Job: close the rear of a servo motor, hold its rear bearing and carry the encoder. Datum is the joint face to the housing; "behind" means away from the shaft end.

- Housing: 55 bore, 60 square with corner channels. A 55 x 1 O-ring lies in a counterbore at its mouth, 58 wide and 0.75 deep, and seals against the joint face. Eight M3 screws pass through, 27 out and 16.5 to each side of every flat's middle.
- Bearing 10 x 26 x 8, front side 1 ahead of the datum. It must slide. A wave washer behind it needs 1.4 and pushes with 40 N. Radial load 129 N.
- A ring board, 51 outside and 31.2 inside, has wire tails reaching 1.2 behind. Its leads leave sideways through the flat at 180 degrees, over a width of 9.
- Encoder carrier: seats 11.8 behind, M2 screws on a 20 radius at 90, 240 and 300 degrees. It slips over a 31 boss.
- Cover: 53 bore, rim 4.3 behind, step 1.5 deeper, gasket squeezed from 1 to 0.8.

20,000 a year, IP65.

One piece has to centre the housing, bearing and cover, so I die-cast it in A380 and turn those three diameters to one axis.

The visible band is only 3.5 mm thick. The bearing boss stands inside the ring board's bore, about 0.5 mm clear of it, so bearing and board share the same length. The ring's room is 2.2 mm deep, which leaves 1 mm under the wire tails. The floor behind it is 2 mm thick.

The seat is 26.02 mm, so the outer ring can slide under the washer's 40 N. Its floor lies 8.4 behind the datum, and an 18 mm hole there leaves the shaft's end open to the encoder.

A 52.92 mm register centres the cover and stops it metal to metal, so the screws can't crush the gasket. Three 5 mm posts are faced at 11.8 and tapped M2 blind. The boss stays as cast where the carrier slips over it. A notch in the spigot, 9 mm wide, lets the leads out.

The part in CadQuery (millimetres):

```python
"""Rear shield."""

import math
import cadquery as cq

FRAME = 60
SEAL_GAP = 0.8  # the cover's gasket, squeezed
SHIELD_T = 3.5
LOBE_W = 39.4  # the four flats between the corner channels
CHANNEL_AF = 61  # across the floors of opposite channels
LOBE_R = 1.6
CHANNEL_R = 1
SCREW_OUT = 27  # body screws stand in pinwheels: this far out,
SCREW_ASIDE = 16.5  # and this far beside the middle of a flat
M3_CLEAR = 3.4
TAPS = {2: (0.4, 1.6), 2.5: (0.45, 2.05), 3: (0.5, 2.5), 4: (0.7, 3.3)}  # ISO metric: pitch, tap drill
DRILL_POINT = 140
LEAD = 0.4  # lead-in chamfers
STOCK = 0.5  # on the machined faces of die castings
DRAFT_OUT = 1.5  # die castings
DRAFT_IN = 3
SPIGOT_H = 3.2  # into the housing's bore
SPIGOT_PLAY = 0.04
STATOR_D = 55
REAR_BEARING = (10, 26, 8)  # 6000
REAR_TOP = 1  # rear bearing's front face above the housing's rear face
WALL = 2
SHIELD_ROOM_D, SHIELD_ROOM_H = 52, 2.2
REAR_BOSS_D = 30
REAR_PLAY = 0.02  # the outer ring slides
WAVE_H = 1.4
REAR_SEAT = REAR_TOP - REAR_BEARING[2] - WAVE_H
REAR_BOSS_END = REAR_SEAT - 1.8
REAR_THROAT_D = 18
REGISTER_D, REGISTER_H = 53, 1.5  # centres the cover and stops it on the gasket
REGISTER_END = -SHIELD_T - SEAL_GAP - REGISTER_H
LEAD_NOTCH_W = 9
POST_AT, POST_ANGLES, POST_D, POST_END = 20, (90, 240, 300), 5, -11.8
POST_TAP, POST_DRILL = 5.9, 7


def tan(degrees):
    return math.tan(math.radians(degrees))


def turned(x, y, degrees):
    c, s = math.cos(math.radians(degrees)), math.sin(math.radians(degrees))
    return x * c - y * s, x * s + y * c


POSTS = [turned(POST_AT, 0, a) for a in POST_ANGLES]


def pinwheel(hand):
    """Four screw places; hand -1 holds the shield, +1 the cover."""
    return [turned(hand * SCREW_ASIDE, -SCREW_OUT, 90 * k) for k in range(4)]


def outline(corners):
    """A sketch through (x, y) corners; a third number rounds that corner."""
    sketch = cq.Sketch().polygon([c[:2] for c in corners + corners[:1]])
    for x, y, *radius in corners:
        if radius:
            sketch.reset().vertices(cq.selectors.NearestToPointSelector((x, y, 0))).fillet(radius[0])
    return sketch.reset()


def section(corners):
    """Half a section, as (radius, z), to be revolved about z."""
    return cq.Workplane("XZ").placeSketch(outline(corners))


def body_corners(inset=0.0):
    """The square with four corner channels that housing, shield and cover share."""
    flat, flank = FRAME / 2 - inset, LOBE_W / 2 - inset
    root = (CHANNEL_AF / 2 - inset) * math.sqrt(2) - flank
    quarter = [(flat, flank, LOBE_R), (root, flank, CHANNEL_R), (flank, root, CHANNEL_R), (flank, flat, LOBE_R)]
    return [(*turned(x, y, 90 * k), r) for k in range(4) for x, y, r in quarter]


def tapped_hole(size, thread, depth):
    """Half the section of a blind tapped hole, down from z = 0."""
    core = TAPS[size][1] / 2
    return section([(0, 0), (size / 2, 0), (size / 2, -thread), (core, -thread), (core, -depth), (0, -depth - core / tan(DRILL_POINT / 2))])


def tap(size, thread, depth):
    return tapped_hole(size, thread, depth).revolve()


def outside(profile, z):
    """What the lathe takes off between a profile and the height z."""
    return section([*profile, (profile[-1][0], z), (profile[0][0], z)])


def inside(profile):
    """What the lathe takes out of a bore."""
    return section([(0, profile[0][1]), *profile, (0, profile[-1][1])])


def shield_casting():
    """As it leaves the die, parted at the front of its rim."""
    lean, floor = tan(DRAFT_IN), -SHIELD_ROOM_H
    spigot, room, boss, bore = STATOR_D / 2 + STOCK, SHIELD_ROOM_D / 2, REAR_BOSS_D / 2, REAR_BEARING[1] / 2 - STOCK
    back, register, throat = -SHIELD_T - STOCK, REGISTER_D / 2, REAR_THROAT_D / 2
    plate = (
        cq.Workplane(cq.Plane((0, 0, STOCK), (1, 0, 0), (0, 0, -1)))
        .placeSketch(outline(body_corners(-0.02)))
        .extrude(SHIELD_T + 2 * STOCK, taper=DRAFT_OUT)
    )
    # spigot, register for the cover and the bearing boss
    rings = section([(0, SPIGOT_H), (spigot, SPIGOT_H), (spigot + lean * SPIGOT_H, STOCK, 0.6), (spigot + 1.2, STOCK), (spigot + 1.2, back),
                     (register + STOCK + 0.15, back, 0.6), (register + STOCK, REGISTER_END - STOCK),
                     (register - WALL, REGISTER_END - STOCK), (register - WALL - 0.25, floor - WALL, 0.8), (boss + STOCK + 0.2, floor - WALL, 0.8),
                     (boss + STOCK - 0.1, REAR_BOSS_END), (0, REAR_BOSS_END)]).revolve()
    posts = (
        cq.Workplane("XY", origin=(0, 0, POST_END - STOCK))
        .pushPoints(POSTS)
        .eachpoint(cq.Solid.makeCone(POST_D / 2, POST_D / 2 + 0.3, -POST_END + STOCK - SHIELD_T))
    )
    # room for the connection ring, and the cored bearing seat
    hollow = section([(0, SPIGOT_H), (room + 0.1, SPIGOT_H), (room - 0.25, floor, 0.8), (boss + 0.2, floor, 0.8), (boss - 0.05, REAR_TOP), (bore + 0.2, REAR_TOP),
                      (bore - 0.3, REAR_SEAT + STOCK, 0.8), (throat + 0.2, REAR_SEAT + STOCK), (throat, REAR_BOSS_END), (0, REAR_BOSS_END)]).revolve()
    # way for the phase leads through the spigot
    half = LEAD_NOTCH_W / 2
    notch = (
        cq.Workplane("YZ", origin=(-FRAME / 2, 0, 0))
        .placeSketch(outline([(-half, REAR_TOP, 0.8), (half, REAR_TOP, 0.8), (half + 0.4, SPIGOT_H + 1), (-half - 0.4, SPIGOT_H + 1)]))
        .extrude(6)
    )
    return plate.union(rings).union(posts).cut(hollow).cut(notch)


def shield_front_profile():
    r = (STATOR_D - SPIGOT_PLAY) / 2
    return [(FRAME * 0.62, 0), (r, 0), (r, SPIGOT_H - LEAD), (r - LEAD, SPIGOT_H)]


def shield_bore_profile():
    r = (REAR_BEARING[1] + REAR_PLAY) / 2
    return [(r + LEAD, REAR_TOP), (r, REAR_TOP - LEAD), (r, REAR_SEAT), (REAR_THROAT_D / 2 - 1, REAR_SEAT)]


def shield_back_profile():
    """Gasket face and register."""
    r = (REGISTER_D - 2 * SPIGOT_PLAY) / 2
    return [(FRAME * 0.62, -SHIELD_T), (r, -SHIELD_T), (r, REGISTER_END + LEAD), (r - LEAD, REGISTER_END), (POST_AT + POST_D / 2 + 1, REGISTER_END)]


shield = (
    shield_casting()
    .cut(outside(shield_front_profile(), SPIGOT_H + 1).revolve())
    .cut(inside(shield_bore_profile()).revolve())
    .cut(outside(shield_back_profile(), REGISTER_END - 1).revolve())
)
# the posts are faced; the boss, as cast, centres the encoder carrier
post_ends = cq.Workplane("XY", origin=(0, 0, POST_END))
shield = shield.cut(post_ends.circle(FRAME / 2).extrude(-1))
post_tap = tap(2, POST_TAP, POST_DRILL).rotate((0, 0, 0), (1, 0, 0), 180).val()
shield = shield.cut(cq.Workplane("XY", origin=(0, 0, POST_END)).pushPoints(POSTS).eachpoint(post_tap))
screws = cq.Workplane("XY").pushPoints(pinwheel(-1) + pinwheel(1)).circle(M3_CLEAR / 2).extrude(FRAME / 2, both=True)

result = shield.cut(screws)
```
